A stack of three live busbars and their insulators is held together by seven M8 bolts at 203.2 mm pitch, and this part spreads the bolts' pull along its front. It lies on an insulating film 108 mm wide that reaches 702 mm below and 687 mm above the middle bolt, takes 18 mm washers and 13 mm nuts with room for a socket, and has 18.7 mm of depth before the liner of a cover. In a short circuit the bars push outward with up to 30 kN per metre (2×10⁻⁷ × 0.87 × 73,500² / 0.03175); the part is earthed, so it must keep well inside the film's edges, and 2,000 a year are wanted.

Between bolts this part is a beam under 30 N/mm. A flat strip of 2.66 mm sheet has a section modulus of only 55 mm³ and would fold. Turning up two 16 mm legs makes a channel with about 330 mm³ at the bolt holes, six times as much, and still leaves 2.7 mm to the liner.

Even so, 30 × 203² / 12 = 103 N m gives about 310 MPa if the channel works alone, which can yield this steel. The insulator beneath shares the load, and a short-circuit test has to show that this is enough.

The legs point away from the bars, so a smooth face lies on the film. The channel is 46.7 mm wide outside, which leaves 30 mm of film beyond each edge and room inside for a socket. It runs 48 mm past the end bolts. Laser-cut and folded galvanised sheet needs no coating.

CAD program (OpenSCAD, mm):

```openscad
// Front clamp. It lies on the film at z = 0, its legs toward +z. +y is up, and the middle bolt is at y = -57.4.

$fn = 96;

BAR_PITCH = 31.75;
STACK_BOLT_YS = [for (i = [0:6]) -667 + i * 203.2];
CLAMP_T = 2.66;
CLAMP_W = 44;  // between the middles of the legs
CLAMP_LEG = 16;
CLAMP_YS = [-715, 600];
CLEAR_8 = 9;  // the hole for an M8 screw that passes through folded sheet or a bar
eps = 0.1;

// A rectangle of width w from bottom to top, its two lower corners rounded.
module round_bottomed(w, bottom, top, r) {
    hull() {
        for (side = [-1, 1])
            translate([side * (w / 2 - r), bottom + r])
                circle(r);
        translate([-w / 2, bottom + r])
            square([w, top - bottom - r]);
    }
}

// The section of a channel of sheet thickness t, with inner radius t.
module bent(w, legs, t) {
    difference() {
        round_bottomed(w + t, 0, legs, 2 * t);
        round_bottomed(w - t, t, legs + eps, t);
    }
}

// Extrudes an (x, z) sketch.
module along_y(ys) {
    translate([0, ys[1], 0])
        rotate([90, 0, 0])
            linear_extrude(ys[1] - ys[0])
                children();
}

// A length of one section, with a hole at each stack bolt.
module stack_layer(ys, hole) {
    difference() {
        along_y(ys) children();
        for (y = STACK_BOLT_YS)
            translate([0, y, -BAR_PITCH])
                cylinder(d = hole, h = 2 * BAR_PITCH);
    }
}

stack_layer(CLAMP_YS, CLEAR_8)
    bent(CLAMP_W, CLAMP_LEG, CLAMP_T);
```
